- Centres a solar panel on its wire hoop, and keeps it there while the silicone between them cures.
- Goes on the panel's back, 66 x 37 mm, before the panel meets the hoop. Datum: the middle of that back, x outward along the panel.
- The hoop is 1.6 mm wire lying against the back: long sides centred at y = ±17, outer end at x = 31.5, with corners of 2 mm centreline radius. The inner end differs from wing to wing, so it can't be used.
- Bent wire varies; allow 0.3 mm of play at each contact.
- Two solder pads of 4 mm at x = -26, y = ±12, and their leads, stay free.
- Load: only the 10 g panel on a sloping wing, for a day.
- Outdoors in dry sun afterwards, mostly unseen.
- 60 a year, with no tooling.

Three directions need a stop: both sides and the outer end. A full plate would do it, but most of it would be idle, so the locator is a spine 2.5 mm wide with two cross bars.

The bars are 31.8 mm long and fit between the hoop's sides with 0.3 mm each way. They stand almost 42 mm apart, which keeps the panel from twisting. The spine's outer end, at x = 30.4, meets the hoop's end with the same play. All contacts are on straight wire, clear of the rounded corners.

The spine stops at x = -17.6, more than 6 mm short of the solder pads. Nothing touches the hoop's inner end, so one shape serves every wing.

At 2.0 mm it is 0.4 mm deeper than the wire. A 0.8 mm chamfer on the lower edges that meet the hoop lets it drop in.

PA12 printed from powder needs no mould, and the load asks for nothing stronger. Silicone holds it to the panel.

The part in build123d (millimetres):

```python
"""Wing locator. Bonded under a wing panel; it drops into the hoop and keeps the panel there while the silicone cures."""

from build123d import *

WIRE_D = 1.6
PANEL_L, PANEL_W = 66.0, 37.0
HOOP_INSET = 1.5  # each hoop runs under its panel's rim
LOCATOR_T, LOCATOR_W, LOCATOR_L, LOCATOR_PLAY, LOCATOR_LEAD = 2.0, 2.5, 48.0, 0.3, 0.8

end, half = (size / 2 - HOOP_INSET - WIRE_D / 2 - LOCATOR_PLAY for size in (PANEL_L, PANEL_W))
with BuildPart() as locator:
    with BuildSketch():  # a rib against the hoop's end, and two bars between its sides
        with Locations((end - LOCATOR_L / 2, 0)):
            Rectangle(LOCATOR_L, LOCATOR_W)
            with Locations((LOCATOR_L / 2 - 2 * LOCATOR_W, 0), ((LOCATOR_W - LOCATOR_L) / 2, 0)):
                Rectangle(LOCATOR_W, 2 * half)
    extrude(amount=-LOCATOR_T)
    foot = locator.edges().group_by(Axis.Z)[0]
    chamfer([*foot.group_by(Axis.Y)[0], *foot.group_by(Axis.Y)[-1], *foot.group_by(Axis.X)[-1]], LOCATOR_LEAD)

result = locator.part
```
